A small electronics box rides on the thigh of a walking machine and has to be opened for repair. This part closes its mouth, which faces sideways, away from the leg: the lid stands upright in use, with one 68 mm edge uppermost. "Above" the rim means further out from the leg.

- The box's mouth is 59 × 68 mm outside, corner radius 4, with a flat rim 3 mm wide.
- Four bosses for 2.9 mm tapping screws stand at the corners of a 50 × 59 mm rectangle, centred on the box.
- Painted metal guards stand along both 59 mm sides, 68 mm apart, and rise above the rim.
- A gas spring passes over the middle. At one end of its swing its underside comes down to about 3.5 mm above the rim.
- Outdoor use, with rain and knocks; no structural load.
- 200 a year.

The gas spring decides the thickness. A flat 1.5 mm sheet on 0.2 mm of sealant leaves 1.8 mm under it, and the screw heads lie out at the corners, away from its path. Aluminium 5052 at that thickness takes a knock and doesn't rust, and a laser cuts the whole part in one pass with no bends.

The outline is 58.6 × 67.6 mm, 0.2 mm inside the box all round, so the painted lid drops between the guards without scraping and still covers the rim. Corners follow the box at 3.8 mm. The holes are 3.2 mm for 2.9 mm screws, which takes up small errors in the bosses, and leave 2.7 mm of metal to the edge. A bare joint would miss the need for rain: the lid stands upright and has no overhang, so water that runs down over the box's upper wall would cross an open seam and could creep in to the electronics. The lid therefore goes on over a 1 mm bead of neutral-cure silicone round the rim and each screw hole, with a dab under each screw head, so that no water follows the threads. Squeezed to about 0.2 mm, the bead spreads to nearly 4 mm: enough to fill the 2.8 mm of rim under the lid, with little left over to glue the lid to the guards. At each repair a thin blade, slid in at the two open 68 mm edges and on along the guards, cuts the silicone, and it is renewed.

The part in FreeCAD (millimetres):

```python
"""Thigh lid. Z is 0 on the box's rim and points out of the box; the box's centre lies at x = -164.5, y = 0.
It is bedded on about 0.2 mm of neutral-cure silicone, which isn't drawn."""

import FreeCAD as App
import Part
from FreeCAD import Vector

GUARD_X = (-218, -135)
GUARD_WEB_END = -194
GUARD_HALF = 35.5
GUARD_T = 1.5
BOX_LID_SCREWS = [(x, y) for x in (-189.5, -139.5) for y in (-29.5, 29.5)]

inset = 0.2
half = GUARD_HALF - GUARD_T - inset
x0, x1 = GUARD_WEB_END + inset, GUARD_X[1] - inset

lid = Part.makeBox(x1 - x0, 2 * half, GUARD_T, Vector(x0, -half, 0))
corners = [e for e in lid.Edges if abs(e.CenterOfMass.z - GUARD_T / 2) < 1e-6]
lid = lid.makeFillet(4 - inset, corners)

screws = [Part.makeCylinder(3.2 / 2, GUARD_T + 2, Vector(x, y, -1)) for x, y in BOX_LID_SCREWS]
lid = lid.cut(screws)

result = lid
Part.show(result)
```
